Part: the outer half of a toy robot's right upper arm, 200,000 a year. It shows, so keep its outside clean.

Datum: the shoulder's lift axis, which runs along y (backward); x outward from the seam with the inner half, z up.

Shoulder: a boss of up to 6.65 mm passes through the arm's head along y. The head turns in a slot 14.4 mm wide, between a fixed cheek at y -7 and a rubber ring of 1.5 mm cord, which is seated at y 8.2 and needs squeezing by a fifth. The shoulder's shaft ends 8.75 mm from the axis. The slot's ends, 6.02 mm off the axis, stop the arm hanging and at 90 degrees.

Elbow, at z -32: the forearm's tongue is 11 mm wide and 16 round, with a 6.7 mm bore, and a heel behind it from y 8 to 10.3, whose top lies at z -32.05 when the arm is straight. The tongue turns from there to 90 degrees forward. A ring presses it outward. The inner half's tube ends at x 4, with a 4.2 mm socket down to x 3 for a 2 mm screw, and has a 2.12 mm hole at z -19.8. A child bends the elbow with about 0.15 N m.

Two friction joints meet in this half, and its outside must show no screw. It is injection moulded in ABS with 1.5 mm walls, and the screw comes from the inner side into a blind pillar.

The head is a disc 17 mm across and 14 wide. That width leaves the ring 1.2 mm, and the 8.5 mm radius clears the shoulder's shaft by 0.25. Its eye is 6.8 mm. The neck below is 12 mm thick, so its flanks meet the slot's ends at both limits. Hollow, and with both halves together, it sees about 1.3 MPa from 0.15 N m.

At the elbow, the cheek at x 5.5 is the face that the ring presses the tongue against. A hub of 6.4 mm enters the tongue's bore and stops 0.1 mm short of the inner half's tube; a 4 mm pillar goes on into the socket. Behind the tongue I leave a web about 2 mm thick, whose underside stops the heel when the arm is straight. A 2 mm peg at z -19.8 keeps the halves in line.

The outside has to stay clean. Behind walls of 1.5 mm, a hub that is solid and 6.4 mm across for the last 3.5 mm under the elbow's face, a solid peg root of 3.2 mm and a brow in front at z -21.8 of about 3 mm would all leave sink marks. So the hub is the 4 mm pillar with four ribs of 0.9 mm out to 6.4 mm. Its screw hole goes on past the screw's tip at x 7.7 to x 11, which leaves the pillar's root nowhere over about 1.7 mm thick. The peg is a cross of ribs, 0.9 mm thick at the wall, right to its tip: a round tip on a crossed root would overhang between the ribs and catch on the core. The brow is hollowed to 1.5 mm.

CAD program (CadQuery, mm):

```python
"""Right upper arm outer. It is drawn for the left arm, with x outward, and mirrored at the end, so that outward is -x in the result."""

import math
import cadquery as cq


def polar(r, angle):
    return r * math.cos(math.radians(angle)), r * math.sin(math.radians(angle))


WALL = 1.5
SLIGHT = 0.6
SEAM = 0.01  # where two halves meet
UPPER_ARM = 32
BALL_D, BALL_HALF, ARM_NECK_D, PIVOT_D = 17, 7, 12, 6.4
ELBOW_D, ELBOW_FACE, ELBOW_HALF = 16, 12, 5.5
SCREW_MEET, SCREW_D, SCREW_LENGTH, SCREW_FLOOR = 3, 2, 6, 1.3
ELBOW, ARM_PEG = (0, -UPPER_ARM), (0, -19.8)
UPPER_ROWS = [(-UPPER_ARM, -5, 10.5, 10.5, 2, 3), (-24.5, -8.3, 12, 11, 2.5, 3), (-21.8, -12.5, 12, 11, 3, 3), (-16.5, -10, 9.5, 9.5, 3, 3)]


def outline(points, place):
    """A closed wire through corners (p, q, radius); place lays a corner into space."""
    corners, ends = [cq.Vector(p[0], p[1]) for p in points], []
    for k, c in enumerate(corners):
        a, b = (corners[k - 1] - c).normalized(), (corners[(k + 1) % len(corners)] - c).normalized()
        run = points[k][2] / math.tan(math.acos(max(-1, a.dot(b))) / 2)
        ends.append([place(v.x, v.y) for v in (c + a * run, c, c + b * run)])
    edges = []
    for k, here in enumerate(ends):
        if points[k][2]:
            edges.append(cq.Edge.makeBezier(here))
        edges.append(cq.Edge.makeLine(here[2], ends[(k + 1) % len(ends)][0]))
    return cq.Wire.assembleEdges(edges)


def turned(axis, at, profile):
    """A profile of (radius, h) revolved about the axis through at."""
    p, q = at
    origin, out, along = {
        "x": ((0, p, q), (0, 0.6, 0.8), (1, 0, 0)),
        "y": ((p, 0, q), (0.6, 0, 0.8), (0, 1, 0)),
        "z": ((p, q, 0), (0.6, 0.8, 0), (0, 0, 1)),
    }[axis]
    plane = cq.Plane(origin=origin, xDir=out, normal=cq.Vector(*out).cross(cq.Vector(*along)))
    return cq.Workplane(plane).polyline(profile).close().revolve(360, (0, 0, 0), (0, 1, 0)).val()


def post(axis, at, h0, h1, d):
    """A round post or hole, d across."""
    return turned(axis, at, [(0, h0), (d / 2, h0), (d / 2, h1), (0, h1)])


def beyond(h, size=150):
    """All that lies inward of the level h."""
    return cq.Workplane("YZ", origin=(h, 0, 0)).rect(4 * size, 4 * size).extrude(-size).val()


def row_at(rows, t):
    """The sizes at t, on straight lines between the rows."""
    k = max(k for k in range(len(rows) - 1) if rows[k][0] <= t)
    s = (t - rows[k][0]) / (rows[k + 1][0] - rows[k][0])
    return [a + (b - a) * s for a, b in zip(rows[k][1:], rows[k + 1][1:])]


def faceted(lo, hi, deep, c0, c1, place, past, wall, r=1.5, crown=0.07):
    """Half a section with two chamfered corners, c0 and c1, and crowned flanks."""
    c0, c1 = max(c0 - wall / 2, 1.3), max(c1 - wall / 2, 1.3)
    h0, h1, r = deep - 0.7 * c0, deep - 0.7 * c1, max(r - wall, 0.8)
    a, b = crown * h0, crown * h1
    corners = [(lo - crown * past, -past, 0), (lo + a, h0, r), (lo + a + c0, deep, r), (hi - b - c1, deep, r), (hi - b, h1, r), (hi + crown * past, -past, 0)]
    return outline(corners, place)


def body(rows, wall):
    """Half a sculpted body, on one side of its parting, lofted through rows (t, lo, hi, depth, shape...).
    wall draws its skin in. It reaches a little past the parting, and its ends are drafted."""
    t0, t1 = rows[0][0], rows[-1][0]
    wires = []
    for t in [r[0] for r in rows]:
        share = (t - t0) / (t1 - t0)
        t += wall * (1 - 2 * share)
        near = [(row_at(rows, min(max(t + wall * s, t0), t1)), wall * c) for c, s in (polar(1, a) for a in range(-90, 91, 5))]
        sizes = max(r[0] + w for r, w in near), min(r[1] - w for r, w in near), min(r[2] - w for r, w in near)

        def place(p, h, t=t, tilt=0.025 * (1 - 2 * share)):
            return cq.Vector(h, p, t + tilt * h)

        wires.append(faceted(*sizes, *row_at(rows, min(max(t, t0), t1))[3:], place, 1 + wall / 3, wall))
    return cq.Solid.makeLoft(wires, True)


def boss(at, d, top, wall, edge=1.0, foot=-0.7):
    """A round, hollow swelling of a shell, d across under its face at top."""
    r, h = d / 2 - wall, top - wall
    swelling = turned("x", at, [(0, foot), (r + 0.02 * (h - foot), foot), (r, h), (0, h)])
    if edge > wall:
        swelling = cq.Workplane(obj=swelling).faces(">X").edges().fillet(edge - wall).val()
    return swelling


def sleeve(at, tip, d):
    """A round boss that stands on a shell's wall and ends at tip."""
    return turned("x", at, [(0, tip), (d / 2 - 0.3, tip), (d / 2, tip + 0.3), (d / 2 + 0.5, tip + 50), (0, tip + 50)])


def screw_pilot():
    """It runs on past the screw's tip to 1 mm under the elbow's face, so that the pillar's root isn't solid."""
    end, d = SCREW_MEET - SCREW_FLOOR + SCREW_LENGTH + 3.3, 0.71 * SCREW_D
    r = d / 2 + (end - SCREW_MEET) * math.tan(math.radians(SLIGHT))
    return turned("x", ELBOW, [(0, SCREW_MEET - 0.2), (r + 0.35, SCREW_MEET - 0.2), (r, SCREW_MEET + 0.15), (d / 2, end), (0, end)])


def arm_ball(wall):
    r, half = BALL_D / 2 - wall, BALL_HALF - wall
    return turned("y", (0, 0), [(0, -half), (3.5, -half), (r - 0.4, 0.12 - half), (r, 0.5 - half), (r, half - 0.5), (r - 0.4, half - 0.12), (3.5, half), (0, half)])


def upper_arm_body(wall):
    brow = -20.5  # the room has one more station, which the wall draws in to z -21.2, so that it follows the brow
    rows = sorted([*UPPER_ROWS, (brow, *row_at(UPPER_ROWS, brow))]) if wall else UPPER_ROWS
    return body(rows, wall).fuse(
        arm_ball(wall),
        post("z", (0, 0), -3, -19.3, ARM_NECK_D - 2 * wall),
        boss(ELBOW, ELBOW_D, ELBOW_FACE + 0.1 * wall, wall),
    )


def upper_arm_notches():
    """The fork for the forearm's tongue, and the eye for the shoulder's boss."""
    r = ELBOW_D / 2 + 0.35
    bend = 0.9 * (r + 0.5)
    fork = (
        cq.Workplane("YZ", origin=(-10, 0, -UPPER_ARM))
        .moveTo(-14, r)
        .lineTo(r - bend, r)
        .tangentArcPoint((r, r - bend), relative=False)
        .lineTo(r, -0.5)
        .lineTo(14, -0.5)
        .lineTo(14, -12)
        .lineTo(-14, -12)
        .close()
        .extrude(10 + ELBOW_HALF + SEAM)
        .val()
    )
    return [fork, post("y", (0, 0), -9, 9, PIVOT_D + 0.4)]


def crossed(core, at, foot):
    """A round piece cut down to two crossed ribs, 0.9 thick at their foot, so that no sink mark shows outside."""
    by = 2 * (foot + 3) * math.tan(math.radians(SLIGHT))
    ribs = [
        cq.Workplane("YZ", origin=(foot, *at)).rect(p, q).workplane(offset=-3 - foot).rect(p - by, q - by).loft(ruled=True).val()
        for p, q in ((10, 0.9), (0.9, 10))
    ]
    return core.intersect(ribs[0]).fuse(core.intersect(ribs[1]))


# a peg that enters a socket in the inner half; the root's upper rib runs into the wall above it
pin = turned("x", ARM_PEG, [(0, 1), (1, 1), (1, -2.2), (0.7, -2.5), (0, -2.5)])
peg = crossed(sleeve(ARM_PEG, SEAM, 3.6).fuse(pin), ARM_PEG, 10)

pillar = sleeve(ELBOW, SCREW_MEET, 2 * SCREW_D)
hub = crossed(sleeve(ELBOW, SCREW_MEET + 1.1, PIVOT_D), ELBOW, ELBOW_FACE)

# the skin on one side of the parting, hollowed by the room; what stands inside may reach across the parting
void = upper_arm_body(WALL).fuse(*upper_arm_notches()).fuse(beyond(SEAM))
shell = upper_arm_body(0).fuse(beyond(-0.4, 140)).cut(void.cut(pillar, peg, hub))

# a shallow round groove in the elbow's face
groove = turned("x", ELBOW, [(3.6, ELBOW_FACE + 0.4), (5.8, ELBOW_FACE + 0.4), (5.2, ELBOW_FACE - 0.4), (4.2, ELBOW_FACE - 0.4)])

result = cq.Workplane(obj=shell).cut(screw_pilot()).cut(groove).mirror("YZ")
```
